Inside a robot's base, a circuit board and the main cable bundle need support behind the connector plate. Datum: the centre of the plate's inner face, u sideways, v up, depth inwards, in mm.

The plate offers two M4 threads at (31, −14) and (63, −14). Everything goes in through an opening 164 wide and 112 high, centred on the plate. The board is 76 × 62 with holes 68 × 54 apart; it stands on M3 standoffs 10 high, square to the plate, and its centre is 62 deep. A clip for the 17 mm bundle, held by one M6 screw, sits at u = 56, v = 10, 160 deep; the bundle may pull there with 50 N. The robot's main earth wires also meet here, on two M5 screws. The place is dry. 500 a year.

One bent strip can do all of this: a shelf square to the plate for the board and clip, and a leg that screws to the plate. It is laser-cut from 3 mm mild steel and bent once, with a 3 mm inside radius. Steel also conducts, so the shelf itself joins the earth wires, and zinc plating keeps the contacts clean.

The shelf is 170 mm long, 10 mm more than the clip's depth. Its width of 64 mm, centred at u = 47, ends at u = 79 and passes the opening's edge at 82. The 36 mm leg hangs down and takes the two M4 screws.

A pull of 50 N at the clip bends the leg at its screw holes with 50 × 160 × 6 / (55 × 3²) = 97 MPa, well below the yield of S235. The standoffs screw into tapped M3 holes. The two M5 earth screws sit side by side between board and clip.

The part in build123d (millimetres):

```python
"""Board shelf. The origin lies on the plate's inner face at u = 47, v = 10; y is u, z is v, and x points outwards, so depth is -x."""

import math
from collections import namedtuple
from build123d import *

Holes = namedtuple("Holes", "plane points d depth kind pitch", defaults=["drill", 0])
X, Y, Z = Vector(1, 0, 0), Vector(0, 1, 0), Vector(0, 0, 1)
PITCH = {3: 0.5, 4: 0.7, 5: 0.8, 6: 1, 8: 1.25, 10: 1.5, 12: 1.75, 16: 2}


def facing(origin, out):
    """The plane through origin that looks along out."""
    return Plane(origin, x_dir=X if abs(Vector(out).X) < 1e-9 else Y, z_dir=out)


def grid(width, height, u=0, v=0):
    return [(u + a * width / 2, v + b * height / 2) for a, b in ((-1, -1), (1, -1), (1, 1), (-1, 1))]


TOP, UNDER, FAR, NEAR, REAR = [facing((0, 0, 0), way) for way in (Z, -Z, Y, -Y, X)]
SHEET = 3
SHEET_BEND = 3
SHELF_WIDTH = 64
SHELF_LENGTH = 170
SHELF_LEG = 36
BOARD_SCREWS = (68, 54)
BOARD_X = -62
SHELF_CLIP, SHELF_STANDOFFS = Holes(TOP, [(-160, 9)], 6.6, SHEET), Holes(TOP, grid(*BOARD_SCREWS, BOARD_X), 3, SHEET, "tap")
SHELF_BOLTS = Holes(REAR, [(-16, -24), (16, -24)], 4.5, SHEET)
EARTH_BOLT, BOND_BOLT = [Holes(TOP, [(-128, y)], 5.5, SHEET) for y in (-20, 20)]  # on the shelf; the second takes the wire to the base


def corners(points):
    """An outline as (point, radius of the arc that leads there); the radius is positive counter-clockwise, and 0 for a line."""
    path = []
    for k, (u, v, *corner) in enumerate(points):
        here, size = Vector(u, v), corner[0] if corner else 0
        if size:
            a, b = [(Vector(*points[(k + step) % len(points)][:2]) - here).normalized() for step in (-1, 1)]
            back = size / math.tan(math.radians(a.get_angle(b) / 2)) if size > 0 else -size
            path += [(here + a * back, 0), (here + b * back, math.copysign(max(size, 0), b.cross(a).Z))]
        else:
            path.append((here, 0))
    return [step for k, step in enumerate(path) if (step[0] - path[k - 1][0]).length > 1e-6]


def outline(points, plane=Plane.XY):
    path, edges = corners(points), []
    for k, (end, radius) in enumerate(path):
        start = path[k - 1][0]
        if radius:
            bulge = radius - math.copysign(math.sqrt(radius ** 2 - (end - start).length ** 2 / 4), radius)
            edges.append(Edge.make_three_point_arc(start, (start + end) / 2 + (end - start).normalized().cross(Z) * bulge, end))
        else:
            edges.append(Edge.make_line(start, end))
    return plane * Face(Wire(edges))


def turned(profile, plane=Plane.XY):
    return plane * Solid.revolve(outline([(d / 2, *rest) for d, *rest in profile], Plane.XZ), 360, Axis.Z)


def sleeve(bore, outside, z0, z1, corner=0, plane=Plane.XY):
    return turned([(bore, z0), (outside, z0, corner), (outside, z1, corner), (bore, z1)], plane)


def pilot(holes):
    """Diameter and depth of the drill that goes before a tap or reamer."""
    if holes.kind == "tap":
        pitch = holes.pitch or PITCH[holes.d]
        return round(holes.d - pitch + 0.01, 1), holes.depth + 3 * pitch
    return (round(holes.d - 0.2, 1), holes.depth + 1) if holes.kind == "ream" else (holes.d, holes.depth + 0.5)


def cut_holes(*patterns):
    tools = []
    for holes in patterns:
        d, depth = pilot(holes)
        if holes.kind == "spot":
            tool = sleeve(0, holes.d, 0, holes.depth)
        else:
            step = [(d, -holes.depth), (holes.d, -holes.depth)] if d < holes.d else []
            tool = turned([(0, -depth - d / 2 * math.tan(math.radians(20))), (d, -depth), *step, (holes.d, 0.5), (0, 0.5)])
        tools += [holes.plane.location * Pos(*point) * tool for point in holes.points]
    add(tools, mode=Mode.SUBTRACT)


side = [(-SHELF_LENGTH, 0), (-SHELF_LENGTH, -SHEET), (-SHEET, -SHEET, SHEET_BEND), (-SHEET, -SHELF_LEG), (0, -SHELF_LEG), (0, 0, SHEET_BEND + SHEET)]
with BuildPart() as shelf:
    extrude(outline(side, Plane.XZ), amount=SHELF_WIDTH / 2, both=True)
    cut_holes(SHELF_CLIP, SHELF_STANDOFFS, SHELF_BOLTS, EARTH_BOLT, BOND_BOLT)

result = shelf.part
```
